- Tells a stone saw's control that the rising and falling head has reached a set height, by passing a fixed inductive switch.
- It sits on an upright round rod, 15.875 mm across, that moves with the head at 5 mm/s.
- Measured from the rod's axis, the switch's axis is 56.5 mm to the right, and its sensing face 20 mm to the rear. The face is 18 mm across and looks forward; it senses steel up to 8 mm away.
- After the switch trips, the head can run on 3 mm, and the signal must stay.
- The operator resets its height by hand with one key.
- Splashed with water and grit.
- Needed: 120 a year.

The switch needs a piece of steel that passes within 8 mm and hides its whole face. A sawn length of S235 bar, 31.75 x 25.4 mm, does that with two drilled holes.

On the rod's centreline, the bar's rear side comes to 15.9 mm, so the gap to the switch is 4.1 mm, about half its range. The bar reaches 72 mm from the rod's axis, 6.5 mm past the sensing face.

Its height of 25.4 mm keeps steel in front of the switch through the 3 mm of run-on.

The 16 mm bore slides on the rod. On the side away from the switch the bar is 20 mm long from the axis, which leaves 12 mm for an M8 thread. One set screw there grips the rod and is all the operator has to loosen.

On a plain round rod, though, nothing keeps the bar square once that screw is loose. Clamped 3.6° toward the switch, it strikes the edge of the sensing face as the head moves; clamped 4° the other way, it passes more than 8 mm off and gives no sure signal. So the rod's designer is asked for a flat along its left side, 1.1 mm deep and so 8 mm wide, and to have the rod fixed with that flat facing squarely left. The set screw has a flat end, 5.5 mm across: as the operator rocks the bar and tightens the screw, this end beds on the flat and holds the bar square. The model shows only the bar, without the rod or the screw.

The model, in CadQuery:

```python
"""Trip dog."""

import cadquery as cq

TRIP_DOG, TRIP_DOG_BORE, TRIP_DOG_HEEL = (92, 31.75, 25.4), 16, 20

length, width, height = TRIP_DOG
result = (
    cq.Workplane("XY", origin=(-TRIP_DOG_HEEL, 0, 0))
    .box(length, width, height, centered=(False, True, True))
    .faces(">Z")
    .workplane(origin=(0, 0, 0))
    .hole(TRIP_DOG_BORE)
    .faces("<X")
    .workplane(origin=(0, 0, 0))
    .hole(8, TRIP_DOG_HEEL)  # M8, for a flat-ended set screw that beds on the rod's flat
)
```
